Hold a battery pack endwise in a robot that walks and falls, yet let it slide out by hand. One part should serve both ends, so four a year.

The pack weighs 370 g and is 25 mm thick and 48 mm high; its ends stand 72.5 mm from the bay's middle. The fixed wall on the left is 94 mm from the middle, and the removable door on the right is 95.5 mm from it. The gaps are thus 21.5 and 23 mm. The tray around the pack is 30 mm wide inside.

A pull ribbon crosses the pack's ends from 19 to 31 mm above its underside. Keep off it. In a hard fall, reckon with 10 g: 36 N on one end.

The two gaps differ by 1.5 mm, and a soft part can absorb that. A foam block 25 mm long is squeezed by 3.5 mm at the fixed wall and by 2 mm at the door, so the pack is always gripped. Glued to the wall and to the door, the blocks stay put when the pack comes out, and closing the door applies the squeeze.

The block is 22 mm wide, inside the pack's 25 mm, and has 4 mm free on each side in the tray. It is 16 mm high. Mounted 2 mm above the pack's underside, it ends 1 mm below the ribbon.

On the 22 × 16 mm end face, 36 N is 0.1 MPa. How far the foam gives at that pressure should be tested. It is laser-cut from sheet 16 mm thick, with 2 mm corners.

The part in build123d (millimetres):

```python
"""Battery bumper."""

from build123d import *

BATTERY_T = 25
BUMPER_L = 25
BUMPER_T = 16
x = BUMPER_L
y = BATTERY_T - 3
t = BUMPER_T
r = 2

with BuildPart() as block:
    with BuildSketch():
        RectangleRounded(x, y, r)
    extrude(amount=t)

result = block.part
```
